Crews need to reach the power board and the autopilot from below a drone's body. The opening in the belly has two covers, end to end; this is the rear one.

Positions are behind the nose, on the belly's centre line.

- Skin round the opening: outside radius 102.5 mm, 2 mm thick, painted.
- Opening: 152 mm wide, rear edge at 757, rear corners of 20 mm radius.
- The two covers meet at 520.
- A ledge and two frames lie under the edges, flush with the skin's inside. M4 threads are at 530 and 747.
- The cover must lie flush and come off with one hand tool.
- Air at 100 m/s may pull it outward with up to 220 N.
- Sun, rain, kerosene drips.
- 60 a year, with no steel mould.

To lie flush, the cover must have the skin's own curve and thickness: 102.5 mm outside, 2 mm thick. Vacuum-formed PC-ABS gives that from a cheap tool, and the edge is then milled. Paint protects it from sun and fuel.

It measures 235.8 × 150.4 mm. That leaves 0.8 mm to the opening on the sides and rear, and 0.4 mm to the joint line, half of the gap between the covers. The rear corners follow the opening at 19.2 mm; the front edge is straight.

Six 4.5 mm holes take M4 screws, each centred more than 9 mm from the cover's edge. Two are on the centre line, at 530 and 747. Four are square to the skin, at 540 and 684, 66 mm to each side of the centre line as seen from below. The cover is an arch about 33 mm deep across its width, so it is stiff along its length and needs no ribs there. But the two screws on the centre line are not enough alone, because they don't hold its long sides. Each side is 2 mm sheet that reaches 84 mm round the curve from them, and at 220 N its edge would bend outward by about 20 mm.

With the side screws, only 13 mm of sheet is free beyond them. Along the cover, each half of the arch is a beam of 1100 mm⁴ under 0.51 N/mm. It reaches 72 mm past the rear side screws, half the distance between them and the front ones, so at 2300 MPa its rear corner lifts by about 0.51 × 72⁴ / (8 × 2300 × 1100) = 0.7 mm at the full 220 N. Even if the centre line held nothing, a side screw would hold no more than 75 N.

The ledge's designer is asked for four bosses with M4 threads behind the side holes, 12 mm wide and 8 mm deep, reaching in from the ledge's bonded long sides. The rear ones end at 690, because the parachute's release controller comes down through the opening from 692 on.

The part in build123d (millimetres):

```python
"""Bay cover. Opens the power board and the autopilot"""

import functools
import math
from build123d import *

PLY = 6
CLEAR = {3: 3.4, 4: 4.5, 5: 5.5, 6: 6.6, 8: 9, 10: 11}  # clearance holes
BODY_R = 102.5
SKIN = 2
TIP_X = -18
PAN_X = -815
SEAM = 0.12
NOSE = [(TIP_X, 18), (-45, 37), (-105, 64), (-170, 81), (-235, 91), (-320, 99), (-430, BODY_R)]
NOSE_SLOPE = 39
BAY_HATCH = (-504.5, 505, 152, 20)
HATCH_GAP = 0.8
RING_FRAME_X = (-523, -760)
BAY_SCREW_X = (-275, -510, -530, -747)
X = Vector(1, 0, 0)
Z = Vector(0, 0, 1)
CUT = Mode.SUBTRACT


def polar(centre, radius, angle):
    return centre[0] + radius * math.cos(math.radians(angle)), centre[1] + radius * math.sin(math.radians(angle))


def radial(angle):
    """Outward from the body's axis; 0 is to the left, 90 up."""
    return Vector(0, *polar((0, 0), 1, angle))


def span(a, b, c, d):
    """A rectangle from a to b across and c to d up."""
    return Pos((a + b) / 2, (c + d) / 2) * Face.make_rect(abs(b - a), abs(d - c))


def block(x, y, z):
    """A box between two values on each axis."""
    return Solid.make_box(*(abs(b - a) for a, b in (x, y, z)), Plane((min(x), min(y), min(z))))


def rod(d, start, way, length):
    return Solid.make_cylinder(d / 2, length, Plane(start, z_dir=way))


def fair_curve(points, tangents):
    return Edge.make_spline([Vector(p) for p in points], tangents, scale=False)


def inset_curve(points, tangents, inset):
    """Points on the spline through those, moved toward the axis by inset."""
    line = fair_curve(points, tangents)
    return [line @ (k / 24) + (line % (k / 24)).rotate(Axis.Z, 90) * inset for k in range(25)] if inset else [Vector(p) for p in points]


NOSE_TANGENTS = [X.rotate(Axis.Z, 180 - NOSE_SLOPE), -X]


def hull_outline(inset, end):
    """Half the outline of the body from the nose tip back to end; an inside one runs on past the tip."""
    points = inset_curve(NOSE, NOSE_TANGENTS, inset)
    front = points[0] - NOSE_TANGENTS[0] * 8 * bool(inset)
    corners = [points[-1], Vector(end, BODY_R - inset), Vector(end, 0), Vector(front.X, 0), front] + [points[0]] * bool(inset)
    return Face(Wire([fair_curve(points, NOSE_TANGENTS)] + [Edge.make_line(a, b) for a, b in zip(corners, corners[1:])]))


@functools.cache
def half_shell(end, side):
    """The skin above (1) or below (-1) the seam."""
    outside = Solid.revolve(hull_outline(0, end), 180, Axis.X)
    room = Solid.revolve(hull_outline(SKIN, end - 5), 360, Axis.X).rotate(Axis.X, -90)
    shell = (outside - room) & block((TIP_X - SEAM, end + SEAM), (-BODY_R - 1, BODY_R + 1), (SEAM, BODY_R + 1))
    return shell if side > 0 else shell.rotate(Axis.X, 180)


def hatch_outline(hatch, less=0):
    x, length, width, corner = hatch
    face = span(x - length / 2 + less, x + length / 2 - less, less - width / 2, width / 2 - less)
    return face.fillet_2d(corner - less, face.vertices())


def skin_holes(d, screws, depth=12):
    return [rod(d, X * x + radial(a) * (BODY_R + 1), -radial(a), depth + 1) for x, a in screws]


BAY_SCREWS = [(x, -90) for x in BAY_SCREW_X]
BAY_SIDE_SCREWS = [(x, -90 + j * 40) for x in (-540, -684) for j in (-1, 1)]  # hold the bay cover's long sides against the air's pull


def bay_outline(k):
    """The front (0) or rear (1) cover; they meet on the first ring frame."""
    joint, way = RING_FRAME_X[0] + PLY / 2, 1 - 2 * k
    return (hatch_outline(BAY_HATCH, HATCH_GAP) & span(joint + way * HATCH_GAP / 2, joint + way * BAY_HATCH[1], -BODY_R, BODY_R)).face()


k = 1

with BuildPart() as part:
    add(half_shell(PAN_X, -1))
    extrude(bay_outline(k), 2 * BODY_R, -Z, mode=Mode.INTERSECT)
    add(skin_holes(CLEAR[4], BAY_SCREWS[2 * k:2 * k + 2] + BAY_SIDE_SCREWS, 16), mode=CUT)

result = part.part
```
